Six M4 screws hold a service lid on a track trolley's beam, but the beam's top wall is only 3 mm thick, so each row of three needs something behind the wall to screw into. The row's clearance holes are 100 mm apart and lie 6.5 mm outside the edge of the lid's opening, through which hands and parts pass; along the beam, a fixed plate stands 108 mm from the middle screw. The screws reach 7 mm below the wall and are undone at every service, and the trolley's 40 a year need 80 of these.

Tapping the wall itself would give M4 about four turns, which repeated service would soon strip. A bar 8 mm thick gives the screws all 7 mm of their reach.

One bar takes all three screws of a row. It keeps the threads in line and can't turn when a screw is tightened, as three loose nuts could. It is bonded to the wall's inner face, so it stays put with the lid off.

The width is 10 mm: centred on the screws, it stops 1.5 mm short of the opening's edge and leaves the way clear. The length is 212 mm, which puts 6 mm of bar beyond the centre of each end screw and clears the fixed plate by 2 mm.

That makes it a piece of 6061 flat bar, sawn, then drilled and tapped in a jig. The threads go right through, so chips and old thread lock can be pushed out.

The model, in CadQuery:

```python
"""Lid bar. Takes the gauge lid's screws under the beam's top wall"""

import cadquery as cq

LID_SCREW_X = (-100, 0, 100)
FLAT_BAR, LID_BAR_L = (10, 8), 212  # section of the tapped bars that are bonded behind a wall

size = (LID_BAR_L, *FLAT_BAR)
m = 4
places = LID_SCREW_X

result = (
    cq.Workplane("XY")
    .box(*size)
    .faces(">Z")
    .workplane(origin=(0, 0, 0))
    .pushPoints([(x, 0) for x in places])
    .hole(m)
)
```
